- Job: carry a 35 mm omni wheel on the shaft of a small motor and turn it without play.
- Datum: the motor's flat end face, 13 mm across; distances run outward along the shaft.
- Shaft: 3.97 mm across, 15 mm long, with a flat 1.6 mm from its axis, starting at 0.5 mm. Its end is tapped M2.
- Wheel: inner face at 4 mm, with a recess there 10 mm across and 1.5 mm deep. Bore 8 mm, with two flats 7.3 mm apart between 9 and 16 mm.
- A cap enters the bore from outside and ends at 16.5 mm. Its screw, into the shaft, pulls wheel and hub against the motor with about 200 N.
- Torque: up to 12 mN m, both ways. Load: up to 71 N across the wheel, 16.8 mm out.
- Runs dry, indoors. 150 a year.

Most of this piece is round, so it is turned from acetal bar, with bore and shank in one chucking to keep the wheel true to the shaft.

A 14 mm collar, 4 mm long, sets the wheel's distance from the motor and bears on the wheel outside its 10 mm recess. The 7.9 mm shank ends at 15.5 mm, 1 mm short of the cap, so the screw clamps the wheel and not the two shanks.

Torque goes through shapes. The last 4.5 mm of the bore is a milled D with its flat 1.65 mm from the axis, and two milled flats 7.2 mm apart fit the wheel. The D's corners have a 0.8 mm radius, which leaves room for a small cutter.

The D needs 0.05 mm of clearance to slide on, which would rattle at each reversal. An M2 set screw through the collar presses on the shaft's flat and takes up that play.

The model, in FreeCAD:

```python
"""Hub."""

import math

import FreeCAD as App
import Part
from FreeCAD import Vector

WHEEL_AT = 72  # middle of the robot that the wheel carries to middle of the wheel
SHORT_AT = 45  # middle of the robot to the motor's mounting face
MOTOR_L = 14.5
SHAFT_D = 4
SHAFT_FLAT = 1.6
FACE_AT = 8.5
WHEEL_BORE = 8
BORE_FLATS = 7.3
HUB_PLAY = 0.1
COLLAR_D, COLLAR_L = 14, WHEEL_AT - SHORT_AT - MOTOR_L - FACE_AT
SHANK_D = WHEEL_BORE - HUB_PLAY
SHANK_FLATS = BORE_FLATS - HUB_PLAY
HUB_L, FLATS_L, HUB_BORE_L, SET_SCREW_AT, BREAK = 15.5, 7.5, 11, COLLAR_L / 2, 0.3
DRIVE_D, DRIVE_L, DRIVE_FLAT, DRIVE_R = 4.2, 5.2, SHAFT_FLAT + 0.05, 0.8  # the bore ends in a D, which takes the torque from the shaft's flat
SET_SCREW_D = 2


def d_shape(d, flat, corner):
    """A circle with one flat, toward +x."""
    r = d / 2
    x = flat - corner
    y = math.sqrt((r - corner) ** 2 - x ** 2)
    angle = math.atan2(y, x)

    def rounding(side):
        start = Vector(flat, side * y, 0)
        middle = Vector(x + corner * math.cos(angle / 2), side * (y + corner * math.sin(angle / 2)), 0)
        end = Vector(r * math.cos(angle), side * r * math.sin(angle), 0)
        return start, middle, end

    upper, lower = rounding(1), rounding(-1)
    return Part.Face(Part.Wire([
        Part.LineSegment(lower[0], upper[0]).toShape(),
        Part.Arc(*upper).toShape(),
        Part.Arc(upper[2], Vector(-r, 0, 0), lower[2]).toShape(),
        Part.Arc(lower[2], lower[1], lower[0]).toShape(),
    ]))


def flanged(flange_d, flange_l, length):
    """The hub's collar and shank, with the rims at both ends broken."""
    flange = Part.makeCylinder(flange_d / 2, flange_l)
    shank = Part.makeCylinder(SHANK_D / 2, length - flange_l, Vector(0, 0, flange_l))
    blank = flange.fuse(shank).removeSplitter().Solids[0]
    rims = [
        e for e in blank.Edges
        if isinstance(e.Curve, Part.Circle)
        and (abs(e.CenterOfMass.z) < 1e-4 or abs(e.CenterOfMass.z - length) < 1e-4)
    ]
    return blank.makeChamfer(BREAK, rims)


hub = flanged(COLLAR_D, COLLAR_L, HUB_L)
hub = hub.cut(Part.makeCylinder(SHAFT_D / 2, HUB_BORE_L))
hub = hub.cut(Part.makeCone(SHAFT_D / 2 + BREAK, SHAFT_D / 2, BREAK))

drive = d_shape(DRIVE_D, DRIVE_FLAT, DRIVE_R)
drive.translate(Vector(0, 0, HUB_L - DRIVE_L))
hub = hub.cut(drive.extrude(Vector(0, 0, DRIVE_L)))

for x in (-SHANK_FLATS / 2 - SHANK_D, SHANK_FLATS / 2):
    hub = hub.cut(Part.makeBox(SHANK_D, SHANK_D, FLATS_L, Vector(x, -SHANK_D / 2, HUB_L - FLATS_L)))

hub = hub.cut(Part.makeCylinder(SET_SCREW_D / 2, COLLAR_D, Vector(0, 0, SET_SCREW_AT), Vector(1, 0, 0)))

result = hub.removeSplitter()
Part.show(result)
```
